- Job: toothed wheel and pivot shaft of a joint lock. A blocked pawl holds it; with the block gone, the pawl must leave under load without pinching.
- Datum: the joint's middle plane, Z = 0.
- Torque: 20 N m, from pawl to both fork cheeks. Tilting load on the shaft: 21 N m.
- Cheeks: 3 mm sheet, inner faces at Z = ±17, with 9.02 mm square holes of 0.5 mm corner radius. An M6 screw and washer outside each must pull it tight, without play.
- Bushes: 12 mm bore, from Z = -14.5 to -5.5 and from 3.1 to 9.1.
- Pawl: 8 mm wide, Z = -5.1 to 2.9, with five teeth cut to match the wheel. It bites 0.5 mm deep.
- Room for the wheel: 32.4 mm across, Z = -5.1 to 3.
- Steps under 4 degrees.
- Greased, indoors. 150 a year.

Steps under 4 degrees in a 32.4 mm room mean fine teeth: 100 of module 0.3 give 3.6 degrees and 31.8 mm over the tips. I shift the profile outward by two modules. That slants the flanks to about 30 degrees where the pawl bites, so the load drives it out.

At 20 N m the teeth carry 1.28 kN. At the pawl's tips each is 0.65 mm thick and 7 mm wide, so even one tooth alone would see only 280 MPa in shear. The material is 420, with the rim induction hardened to 48 HRC against wear.

Wheel and shaft are one turned piece, since a joint between them would add play. Fillets of 0.5 mm ease the step. At 0.8 mm the upper one would end at Z = 3.2, 0.1 mm inside the far bush, and rub on its edge once the shaft leans or shifts; at 0.5 mm it ends at Z = 2.9, 0.2 mm short of the bush. Even with the full loads on one side, the shaft sees only 59 MPa in torsion and 125 MPa in bending there, so the smaller fillet will do.

The shaft ends in 9 mm squares, whose shoulders stand at the cheeks' inner faces. The squares end 0.3 mm inside the outer faces, so the screws press the cheeks on the shoulders and not on the shaft's end. The journals are ground to 11.97 mm.

The part in CadQuery (millimetres):

```python
"""Lock wheel."""

import math
import cadquery as cq

TEETH = 100
STEP = 360 / TEETH  # a locked joint stands on whole steps
SLIP = 0.03  # comes off every shaft
LEAD = 0.5  # lead-in chamfer
PITCH = {3: 0.5, 4: 0.7, 5: 0.8, 6: 1, 8: 1.25, 12: 1.75}
POINT = 140


def tapped_hole(d, depth):
    """A thread and its tap drill, down from the origin."""
    core, deep = d - PITCH[d], depth + 2 * PITCH[d]
    tip = deep + core / 2 / math.tan(math.radians(POINT / 2))
    outline = [(0, 0), (d / 2, 0), (d / 2, -depth), (core / 2, -depth), (core / 2, -deep), (0, -tip)]
    return cq.Workplane("XZ").polyline(outline).close().revolve(360, (0, 0, 0), (0, 1, 0))


def polar(r, angle):
    return r * math.cos(math.radians(angle)), r * math.sin(math.radians(angle))


LOCK_FACE = 16
SPLIT = 3
SHAFT_D = 12
SQUARE = 9
MODULE, HOB_ANGLE, SHIFT, WHEEL_W, WHEEL_FILLET = 0.3, 25, 2, 7, 0.5  # the shift slants the flanks to 30 degrees, so that they never pinch the pawl; the fillets end short of the bushes
PITCH_R = MODULE * TEETH / 2
WHEEL_R, WHEEL_ROOT = PITCH_R + (SHIFT + 1) * MODULE, PITCH_R + (SHIFT - 1.25) * MODULE
PAWL_H = 8
END_PLAY = 0.1
PAWL_TOP = SPLIT - END_PLAY
PAWL_Z = PAWL_TOP - PAWL_H / 2
WHEEL_LOW = PAWL_Z - WHEEL_W / 2
CHEEK_T = 3
CHEEK_IN = LOCK_FACE + 1
CHEEK_OUT = CHEEK_IN + CHEEK_T
SHAFT_SHORT = 0.3  # the shaft ends inside the cheeks, so that the pivot screws draw them hard onto its shoulders


def flanks(gaps, inner, outer):
    """The corners of so many of the wheel's tooth gaps, between two radii; the middle one lies on the -X axis."""
    def half_gap(r):
        hob = math.radians(HOB_ANGLE)
        slant = math.acos(PITCH_R * math.cos(hob) / r)
        return STEP / 4 + math.degrees(math.tan(slant) - slant - math.tan(hob) + hob - 2 * SHIFT * math.tan(hob) / TEETH)

    return [polar(r, 180 + (k - gaps // 2) * STEP + way * half_gap(r)) for k in range(gaps) for r, way in ((outer, -1), (inner, -1), (inner, 1), (outer, 1))]


SHAFT_END, SHAFT_SHOULDER = CHEEK_OUT - SHAFT_SHORT, CHEEK_IN

shaft = (
    cq.Workplane("XY")
    .circle((SHAFT_D - SLIP) / 2)
    .extrude(SHAFT_END, both=True)
    .edges("<Z or >Z")
    .chamfer(LEAD)
)
for z in (SHAFT_SHOULDER, -SHAFT_END):
    around_square = (
        cq.Workplane("XY", origin=(0, 0, z))
        .circle(SHAFT_D)
        .rect(SQUARE, SQUARE)
        .extrude(SHAFT_END - SHAFT_SHOULDER)
    )
    shaft = shaft.cut(around_square)

toothed = (
    cq.Workplane("XY", origin=(0, 0, WHEEL_LOW))
    .polyline(flanks(TEETH, WHEEL_ROOT, WHEEL_R))  # the involutes are drawn straight
    .close()
    .extrude(WHEEL_W)
)
wheel = (
    shaft.union(toothed)
    .edges("%CIRCLE")
    .edges(cq.selectors.BoxSelector((-WHEEL_W, -WHEEL_W, -WHEEL_W), (WHEEL_W, WHEEL_W, WHEEL_W)))
    .fillet(WHEEL_FILLET)
)

hole = tapped_hole(6, 11).translate((0, 0, SHAFT_END))
wheel = wheel.cut(hole).cut(hole.mirror("XY"))

result = wheel
```
